- Closes a tooling hole in a cast aluminium arm that works in sea water. A dry friction brake turns behind it, so no water may pass.
- Datum: the flat pad round the hole.
- Hole: M10 × 1, open into the brake's chamber, whose wall is 10.5 mm thick here. Nothing may stand out into the chamber.
- A polyamide washer, 10.2 × 13.5 × 1 mm, seals on the pad.
- An M4 screw's hole, 4.5 mm across, lies 10 mm from the hole's centre and must stay reachable.
- It comes out only when the bore behind is reamed again; a plain screwdriver should do.
- No load but the washer's squeeze. 200 a year.

This is a short screw with a sealing head. Its head is wetted, so it is 316, turned and threaded from bar.

The shank is 10 mm long under the head. With the 1 mm washer it enters the wall by 9 mm and ends 1.5 mm short of the chamber.

The head is 13 mm across, nearly the washer's width, and leaves 1.25 mm to the edge of the neighbouring hole. It is 2.5 mm high, with a screwdriver slot 1.5 mm wide and 1.2 deep right across.

Under the head, a plain collar 10 mm across and 0.8 long keeps the washer central, so it is squeezed evenly. Without it the washer could slip sideways into the relief that follows, which is 8.4 mm across and 2 mm wide and lets the thread finish cleanly. A 0.7 mm chamfer starts the thread.

The model, in FreeCAD:

```python
"""Neck plug. z = 0 is the underside of the head, which the washer holds 1 mm off the pad; z runs outward."""

import FreeCAD as App
import Part
from FreeCAD import Vector

EDGE = 0.5  # chamfer round the head's outer rim
DRIVER_SLOT = (1.5, 1.2)  # width and depth
NECK_PLUG_THREAD = 10
NECK_PLUG_LENGTH = 10
NECK_PLUG_HEAD = (13, 2.5)
NECK_PLUG_COLLAR = 0.8
NECK_PLUG_RELIEF = (8.4, 2)
Z = Vector(0, 0, 1)


def driver_slot(shape, z, length):
    width, depth = DRIVER_SLOT
    return shape.cut(Part.makeBox(length, width, 2 * depth, Vector(-length / 2, -width / 2, z - depth)))


def half_section(corners):
    points = [Vector(d / 2, 0, z) for d, z in corners]
    return Part.Face(Part.makePolygon(points + points[:1]))


NECK_PLUG_CHAMFER = 0.7
NECK_PLUG_RELIEF_Z = -NECK_PLUG_COLLAR - NECK_PLUG_RELIEF[1]
# corners (diameter, z), from the axis at the inner end to the axis at the head
NECK_PLUG = [
    (0, -NECK_PLUG_LENGTH),
    (NECK_PLUG_THREAD - 2 * NECK_PLUG_CHAMFER, -NECK_PLUG_LENGTH),
    (NECK_PLUG_THREAD, -NECK_PLUG_LENGTH + NECK_PLUG_CHAMFER),
    (NECK_PLUG_THREAD, NECK_PLUG_RELIEF_Z),
    (NECK_PLUG_RELIEF[0], NECK_PLUG_RELIEF_Z),
    (NECK_PLUG_RELIEF[0], -NECK_PLUG_COLLAR),
    (NECK_PLUG_THREAD, -NECK_PLUG_COLLAR),
    (NECK_PLUG_THREAD, 0),
    (NECK_PLUG_HEAD[0], 0),
    (NECK_PLUG_HEAD[0], NECK_PLUG_HEAD[1] - EDGE),
    (NECK_PLUG_HEAD[0] - 2 * EDGE, NECK_PLUG_HEAD[1]),
    (0, NECK_PLUG_HEAD[1]),
]

plug = half_section(NECK_PLUG).revolve(Vector(0, 0, 0), Z, 360)
plug = driver_slot(plug, NECK_PLUG_HEAD[1], 2 * NECK_PLUG_HEAD[0])

result = plug
Part.show(result)
```
